This piece closes the gearcase on a robot vacuum's left wheel arm, and carries the outer ends of the wheel's axle and of the arm's pivot.
- Datum: pivot axis; x rearward, y up, z outboard, in mm.
- Case rim, at z 11.6: arcs of radius 14.3 about the pivot, 17.4 about (30.8, 8) and 22.3 about (53, −1), with a hollow of radius 25.5 about (20, −36); a spring hook reaches to (−3, 30).
- Case bosses for 2.2 screws: (−3, 30), (68.2, −19.1), (61.1, 21.2).
- Gear pins: 3 across, ending at z 12.9, at (12.9, 5.3) and (30.8, 8).
- Axle: 6 across, ending at z 12.3, at (53, −1), in a 10 × 4 bush; its gear's hub ends at z 8.45.
- Chassis: 8.3 bearing, z 16.4 to 19.2.
- Loads: 51 N at the axle's bush from the wheel, 39 N from the output teeth, 40 N at the pivot.
- Yearly: 300,000.

Three shafts and the pivot depend on this plate, so it is moulded in glass-filled PA6, 2.2 mm thick, and follows the rim of the case.

The axle's bush needs 4 mm of seat, more than the plate has. A 14 mm boss therefore reaches inward to z 8.6, which leaves the gear's hub 0.15 of play. The seat is 9.91 for a press fit and ends at z 12.6, so the axle's end stays 0.3 clear and the outside stays closed to grit.

The gear pins enter blind holes, 3.05 across and 1.4 deep. They slip in at assembly, yet hold the pins against the tooth forces.

Outside, an 8 mm stub runs in the chassis bearing. It starts from an 11 mm shoulder that ends 0.3 before the chassis wall. Under 40 N the bearing sees 40 / (8 × 2.8) = 1.8 MPa. The stub is cored from its end to keep its wall near the plate's thickness. Three 2.5 holes take the screws.

The model, in CadQuery:

```python
"""Left arm cover."""

import math
import cadquery as cq


def slope(angle):
    return math.tan(math.radians(angle))


def polar(r, angle, at=(0, 0)):
    x, y = at
    return (x + r * math.cos(math.radians(angle)), y + r * math.sin(math.radians(angle)))


def heading(a, b):
    (ax, ay), (bx, by) = a, b
    return math.degrees(math.atan2(by - ay, bx - ax))


def meet(a, ra, b, rb):
    """The point ra from a and rb from b, on the left of the line from a to b."""
    d = math.dist(a, b)
    return polar(ra, heading(a, b) + math.degrees(math.acos((ra * ra + d * d - rb * rb) / (2 * ra * d))), a)


O = (0, 0)
THIN = 1.8
DRAFT = 1
LEAD_IN = 0.3
TIGHT = 0.09
SMALL_BOSS = 5
SMALL_CLEAR = 2.5
PINION_TEETH, FIRST_TEETH, SECOND_TEETH, OUTPUT_TEETH = 12, 44, 48, 48
FINE, MEDIUM, COARSE = 0.5, 0.6, 0.8
FIRST_CD, SECOND_CD, OUTPUT_CD = (m * (PINION_TEETH + z) / 2 for m, z in ((FINE, FIRST_TEETH), (MEDIUM, SECOND_TEETH), (COARSE, OUTPUT_TEETH)))
CASE_WALL = 2.2
CASE_DEPTH = 11.6
CASE_OUT = CASE_DEPTH + CASE_WALL
SECOND_ROOM = 15.6
OUTPUT_ROOM = 20.5
MOTOR_ROOM = 12.5
PIN_D = 3
PIN_FOOT = 0.9
PIN_L = 12
TYRE_R = 35
ARM_X = 128.6
PIVOT = (-53, 36)
AXLE = (-PIVOT[0], TYRE_R - PIVOT[1])
WHEEL_B = polar(OUTPUT_CD, 158, AXLE)
WHEEL_A = meet(O, FIRST_CD, WHEEL_B, SECOND_CD)
HOOK, HOOK_R, WAIST = (-3, 30), 3.5, ((20, -36), -27.3)
ARM_SCREWS = [HOOK, polar(23.6, -50, AXLE), polar(23.6, 70, AXLE)]
BUSH_D = 10
BUSH_L = 4
BUSHES = (-1.8, 8.6)
STUB_D = 8
WELL_OUT = 145


def level(z):
    return cq.Workplane("XY", origin=(0, 0, z))


def band(plane, *circles, grow=0):
    """The outline of a band round circles (centre, radius), listed anticlockwise; it passes outside of a negative radius."""
    circles = [(c, r + grow) for c, r in circles]
    ways = []
    for (a, ra), (b, rb) in zip(circles, circles[1:] + circles[:1]):
        ways.append(heading(a, b) - math.degrees(math.acos((ra - rb) / math.dist(a, b))))
    outline = plane
    for k, (c, r) in enumerate(circles):
        sweep = (ways[k] - ways[k - 1]) % 360 - (360 if r < 0 else 0)
        start, middle, end = [polar(r, ways[k - 1] + f * sweep, c) for f in (0, 0.5, 1)]
        outline = outline.lineTo(*start) if k else outline.moveTo(*start)
        outline = outline.threePointArc(middle, end)
    return outline.close()


def cone(at, d, z0, z1, draft=DRAFT):
    """A round pin, d across at z0, narrowing toward z1."""
    high = abs(z1 - z0)
    way = cq.Vector(0, 0, math.copysign(1, z1 - z0))
    return cq.Solid.makeCone(d / 2, d / 2 - high * slope(draft), high, cq.Vector(*at, z0), way)


arm = band(
    level(CASE_DEPTH),
    (O, MOTOR_ROOM), WAIST, (AXLE, OUTPUT_ROOM), (WHEEL_B, SECOND_ROOM),
    grow=THIN,
).extrude(CASE_WALL)
hook = band(level(CASE_DEPTH), ((-1, 8), 7), (HOOK, HOOK_R)).extrude(CASE_WALL)
ears = level(CASE_DEPTH).pushPoints(ARM_SCREWS[1:]).circle((SMALL_BOSS + 0.2) / 2).extrude(CASE_WALL)
screw_holes = level(CASE_DEPTH).pushPoints(ARM_SCREWS).circle(SMALL_CLEAR / 2).extrude(CASE_WALL)

bush_bore = level(BUSHES[1]).center(*AXLE).circle((BUSH_D - TIGHT) / 2).extrude(BUSH_L)
pin_holes = (
    level(CASE_DEPTH)
    .pushPoints([WHEEL_A, WHEEL_B])
    .circle((PIN_D + 0.05) / 2)
    .extrude(PIN_FOOT + PIN_L + 0.1 - CASE_DEPTH)
)

stub_end = WELL_OUT + 3 - ARM_X
stub = level(CASE_OUT).circle(STUB_D / 2).extrude(stub_end - CASE_OUT)

result = (
    arm.union(hook)
    .union(ears)
    .cut(screw_holes)
    .union(cone(AXLE, BUSH_D + 4, CASE_DEPTH, BUSHES[1]))
    .cut(bush_bore)
    .cut(cone(AXLE, BUSH_D - TIGHT + 2 * LEAD_IN, BUSHES[1], BUSHES[1] + LEAD_IN, 45))
    .cut(pin_holes)
    .union(cone(O, STUB_D + 3, CASE_OUT, WELL_OUT - 0.3 - ARM_X))
    .union(stub)
    .cut(cone(O, STUB_D - 3.6, stub_end, CASE_OUT))
)
```
